The gripper's mast is bolted to its beam, so that the two can be painted and shipped apart. Design the plate at the mast's foot.

Datum is the mast's axis. The mast is a 30 mm square steel tube, 25 mm square inside with 2.5 mm corners, and will be welded on. The beam has a plate with four M8 threads, 8 mm deep, on a 62 mm square; the bolts are M8 x 16. Two 5 mm spring pins, 31 mm in front of and behind the axis, locate the joint. A 24 mm square nut, its corners turned down to 32 mm diameter, must be loaded into the mast from below, through your part, and a small air fitting, 9 mm across flats, stands up from the beam at the centre.

Panel and frame pull down with 1.4 kN. A hirer leaning on the handle adds a bending moment of 177 Nm.

The hand load sets the thickness. Over the 62 mm between bolt rows, 177 Nm pulls one row with 2,855 N. The bolts lie 16 mm outside the mast's face, so the plate bends there with 45,700 Nmm. An 80 mm wide, 8 mm thick section has 853 mm³: 54 MPa, and the hanging weight adds about 13 MPa. S355 yields at 355 MPa. At 8 mm, the 16 mm bolts also fill the beam plate's 8 mm of thread.

The plate is 80 mm square, which leaves 4.5 mm outside the 9 mm bolt holes. Its centre has a 25 mm square opening with the mast's own corner radius, so the nut slides straight up into the tube and the air fitting has room.

Outline and opening are laser-cut, and the bolt and pin holes are drilled.

The part in build123d (millimetres):

```python
"""Mast flange."""

from collections import namedtuple
from math import radians, tan
from build123d import *

Drilling = namedtuple("Drilling", "at way d depth thread length point sink", defaults=(None, 0, 140, 0))
DOWN = (0, 0, -1)
Tube = namedtuple("Tube", "size wall radius")
MAST_TUBE = Tube(30, 2.5, 5)
CORNERS = [(-1, -1), (-1, 1), (1, -1), (1, 1)]
FLANGE, FLANGE_T, FLANGE_R, FLANGE_PITCH = 80, 8, 5, 62
SPRING_PIN_D = 5
MAST_BORE = MAST_TUBE.size - 2 * MAST_TUBE.wall


def facing(at, way, across=None):
    """A place whose z axis points this way."""
    return Location(Plane(origin=at, x_dir=across, z_dir=way))


def slab(length, width, start, end, radius=0, at=(0, 0), mode=Mode.ADD, on=Plane.XY):
    with BuildSketch(on.offset(start)) as section:
        with Locations(at):
            RectangleRounded(length, width, radius) if radius else Rectangle(length, width)
    extrude(section.sketch, end - start, mode=mode)


def drill(*holes):
    """Drilled, spot-faced and tapped holes, with the drill's point."""
    for h in holes:
        r = h.d / 2
        mouth = [(h.thread.d / 2, 0), (h.thread.d / 2, h.length), (r, h.length)] if h.thread else [(r, 0)]
        mouth = [(h.sink / 2, 0), (r, h.sink / 2 - r)] if h.sink else mouth
        with BuildSketch(Plane(facing(h.at, h.way) * Rot(90, 0, 0))) as half:
            Polygon((0, 0), *mouth, (r, h.depth), (0, h.depth + r * tan(radians(90 - h.point / 2))), align=None)
        revolve(half.sketch, Axis(h.at, h.way), mode=Mode.SUBTRACT)


FLANGE_SPOTS = [(s * FLANGE_PITCH / 2, t * FLANGE_PITCH / 2, FLANGE_T) for s, t in CORNERS]
FLANGE_PIN_HOLES = [Drilling((0, s * FLANGE_PITCH / 2, FLANGE_T), DOWN, SPRING_PIN_D, FLANGE_T + 1) for s in (-1, 1)]
FLANGE_HOLES = [*[Drilling(at, DOWN, 9, FLANGE_T + 1) for at in FLANGE_SPOTS], *FLANGE_PIN_HOLES]

with BuildPart() as flange:
    slab(FLANGE, FLANGE, 0, FLANGE_T, FLANGE_R)
    slab(MAST_BORE, MAST_BORE, 0, FLANGE_T, MAST_TUBE.radius - MAST_TUBE.wall, mode=Mode.SUBTRACT)
    drill(*FLANGE_HOLES)

result = flange.part
```
